The body of a warehouse truck has a separate panel low on its right rear corner, where it gets knocked. Hire depots will replace it often.

- It continues the body's outer face: 850 mm radius at the rear, 90 mm at the corner, then a flat side that closes in 1° toward the rear. The cover around it is 4 mm thick.
- The cover's opening runs from 239 mm right of centre, round the corner, to 235 mm behind the fork face. Its edge starts about 248 mm above the floor and climbs forward at 23.3°, with 64 mm corner radii. Leave a 2 mm gap.
- A skirt stands 11 mm outside at the side and 23 mm at the rear, its top at 204 mm. It must hide the panel's foot, and stay on when the panel comes off.
- Two screw cups, 35.5 mm with a 41 mm rim, at 238 mm height: one on the side, 293 mm behind the fork face, one where the corner has turned 50°.
- 5 to 35 °C. 300 a year.

Every bend in this face runs straight up, so the panel needs no mould. Its outline is routed from flat 4 mm ABS, as thick as the cover, and it is bent hot over a simple form. A laser would melt the edge and give off poisonous fumes. The cup holes are cut last, straight through the bent panel on its form: a 36 mm hole cut in the flat sheet would close to 34.9 mm at the inside of the corner, and the 35.5 mm cup would not go in. At 300 a year that keeps a spare cheap, and ABS takes knocks well.

The lower edge is level at 190 mm, 14 mm below the skirt's top. With the skirt in place, the panel is therefore drawn out 8 mm, clear of the cover's edge, then lifted over the skirt and taken away. The upper edge follows the opening at 23.3°, and its 62 mm corner radii keep the gap even.

The cup holes are 36 mm, which gives each cup 0.5 mm of play. Measured along the skin the cups are about 390 mm apart, and over 30 °C the plastic grows some 0.9 mm between them. If the panel is fitted near 20 °C, the play takes that up, while the 41 mm rims still cover the holes.

The model, in build123d:

```python
"""Right panel."""

import math
from build123d import *

SIDES = (1, -1)  # right, then left
DRAFT = 1  # the sides close in toward the rear, so that the cover leaves its tool
BODY = (397, -773, 850, 90)
COVER_T = 4
COVER_Z = 190
PANEL_X = 241
PANEL_FRONT = -237
PANEL_R = 62
SEAM_Z = 246
SEAM_SLOPE = 23.3
CUP_Y = -293
CUP_Z = 238
CUP_TURN = 50
CUP_HOLE = 36
UP = (0, 0, 1)
CUT = Mode.SUBTRACT


def sin(a):
    return math.sin(math.radians(a))


def cos(a):
    return math.cos(math.radians(a))


def tan(a):
    return math.tan(math.radians(a))


def disc(d, z0, z1, at=((0, 0),), mode=Mode.ADD, plane=Plane.XY):
    with Locations(*[plane.location * Pos(x, y, (z0 + z1) / 2) for x, y in at]):
        Cylinder(d / 2, abs(z1 - z0), mode=mode)


def facing(point, way, across=None):
    """The place at point whose z points along way."""
    return Location(Plane(point, x_dir=across, z_dir=way))


def bore(d, depth, point, way):
    with Locations(facing(point, way) * Pos(0, 0, depth / 2)):
        Cylinder(d / 2, depth, mode=CUT)


class Strip:
    """The middle line of a bent sheet, seen along its bends: runs, and bends as (angle to the left, inside radius)."""

    def __init__(self, t, start, heading, *moves):
        self.t, self.parts, self.length, point = t, [], 0, Vector(*start)
        for move in moves:
            angle, radius = move if isinstance(move, tuple) else (0, 0)
            run = math.radians(abs(angle)) * (radius + t / 2) if angle else move
            self.parts.append((self.length, run, point, heading, angle, radius))
            self.length += run
            point, heading = self.at(self.length)[0], heading + angle

    @classmethod
    def through(cls, t, radius, *corners):
        legs = [Vector(*b) - Vector(*a) for a, b in zip(corners, corners[1:])]
        ways = [math.degrees(math.atan2(leg.Y, leg.X)) for leg in legs]
        turns = [0, *((b - a + 180) % 360 - 180 for a, b in zip(ways, ways[1:])), 0]
        runs = [leg.length - (radius + t / 2) * (tan(abs(a) / 2) + tan(abs(b) / 2)) for leg, a, b in zip(legs, turns, turns[1:])]
        return cls(t, corners[0], ways[0], *[m for run, turn in zip(runs, turns[1:]) for m in (run, (turn, radius))][:-1])

    def at(self, s):
        """The point s along the line, and the way to its left."""
        start, run, point, heading, angle, _ = next((p for p in reversed(self.parts) if p[0] <= s), self.parts[0])
        left = lambda a: Vector(-sin(a), cos(a))
        now = heading + angle * (s - start) / run
        if angle:
            return point + (left(heading) - left(now)) * (run / math.radians(angle)), left(now)
        return point + Vector(cos(heading), sin(heading)) * (s - start), left(heading)

    def edges(self, offset):
        spot = lambda s: self.at(s)[0] + self.at(s)[1] * offset
        return [Edge.make_three_point_arc(spot(s), spot(s + run / 2), spot(s + run)) if angle else Edge.make_line(spot(s), spot(s + run)) for s, run, _, _, angle, _ in self.parts]

    def inside(self, offset=0):
        """The face that the line closes with its chord."""
        edges = self.edges(offset)
        return Face(Wire([*edges, Edge.make_line(edges[0] @ 0, edges[-1] @ 1)]))

    def sheet(self, z0, z1):
        left, right = self.edges(self.t / 2), self.edges(-self.t / 2)
        section = Face(Wire([*left, *right, Edge.make_line(left[0] @ 0, right[0] @ 0), Edge.make_line(left[-1] @ 1, right[-1] @ 1)]))
        extrude(Pos(0, 0, z0) * section, amount=z1 - z0, dir=UP)

    def trim(self, rows):
        """Cuts a band square through the sheet, along rows (s, z0, z1)."""
        frames = []
        for s, z0, z1 in rows:
            point, left = self.at(s)
            frames.append(Wire.make_polygon([point + left * (k * 2 * self.t) + Vector(0, 0, z) for k, z in ((1, z0), (-1, z0), (-1, z1), (1, z1))]))
        add(Solid.make_loft(frames), mode=CUT)

    def pierce(self, d, s, z):
        point, left = self.at(s)
        bore(d, 4 * self.t, point + Vector(0, 0, z) - left * 2 * self.t, left)


def corner_of(shape, flat=0):
    """For a body's plan: how far its rear turns from the middle, and where along the side its corner ends."""
    half, rear, big, small = shape
    side, start = Vector(sin(DRAFT), cos(DRAFT)), Vector(half - small * cos(DRAFT), small * sin(DRAFT) - rear - big)
    along = -start.dot(side) - math.sqrt(start.dot(side) ** 2 - start.length**2 + (big - small) ** 2 + flat**2)
    centre = start + side * along
    return math.degrees(math.atan2(centre.X, -centre.Y) - math.atan(flat / (big - small))), along


def side(s, y, z, inset=0, shape=BODY):
    """A point on the right or left side, inset from its outer face."""
    return Vector(s * (shape[0] + y * sin(DRAFT) - inset * cos(DRAFT)), y * cos(DRAFT) + inset * sin(DRAFT), z)


def outward(s):
    return Vector(s * cos(DRAFT), -sin(DRAFT), 0)


ROLL_FLAT = 6  # the straight between two rolled bends
PANEL_TURN, PANEL_CORNER = corner_of(BODY, ROLL_FLAT)
PANEL_START = math.degrees(math.asin(PANEL_X / BODY[2]))
PANEL_LINE = {s: Strip(COVER_T, (s * (BODY[2] - COVER_T / 2) * sin(PANEL_START), BODY[1] + BODY[2] - (BODY[2] - COVER_T / 2) * cos(PANEL_START)), 90 - s * (90 - PANEL_START),
                       (s * (PANEL_TURN - PANEL_START), BODY[2] - COVER_T), ROLL_FLAT, (s * (90 - DRAFT - PANEL_TURN), BODY[3] - COVER_T), PANEL_FRONT - PANEL_CORNER) for s in SIDES}


def round_corner(turn):
    """How far along a lower panel its face has turned so many degrees from the rear."""
    start, run, _, _, angle, _ = PANEL_LINE[1].parts[2]
    return start + run * (turn - PANEL_TURN) / angle


def seam(s, gap=0):
    return SEAM_Z + s * tan(SEAM_SLOPE) + gap / cos(SEAM_SLOPE)


def cups(s):
    """The two fastenings of a lower panel: places on its outer face."""
    point, left = PANEL_LINE[s].at(round_corner(CUP_TURN))
    return [facing(side(s, CUP_Y, CUP_Z), outward(s), UP), facing(point - left * s * COVER_T / 2 + Vector(0, 0, CUP_Z), left * -s, UP)]


def spot(place, x=0, y=0, z=0):
    return (place * Pos(x, y, z)).position


def run(body, d, *corners):
    """Points along straight runs between corners, which are rounded to 3.5 diameters."""
    corners = [Vector(c) for c in corners]
    ways = [(b - a).normalized() for a, b in zip(corners, corners[1:])]
    points = [(corners[0], ways[0])]
    for corner, before, after in zip(corners[1:], ways, ways[1:]):
        reach = 3.5 * d * tan(before.get_angle(after) / 2)
        points += [(corner - before * reach, before), (corner + after * reach, after)]
    return [[body, list(p), list(w)] for p, w in (*points, (corners[-1], ways[-1]))]


s = 1

line = PANEL_LINE[s]
with BuildPart() as panel:
    line.sheet(COVER_Z, seam(line.length + 20))
    line.trim([(at, seam(at), seam(at) + 400) for at in range(-20, int(line.length) + 40, 20)])
    for at in (0, line.length):
        fillet(panel.edges().sort_by(lambda e: (e.center() - line.at(at)[0] - Vector(0, 0, seam(at))).length)[0], PANEL_R)
    for cup in cups(s):
        disc(CUP_HOLE, -3 * COVER_T, COVER_T, mode=CUT, plane=Plane(cup))

result = panel.part
```
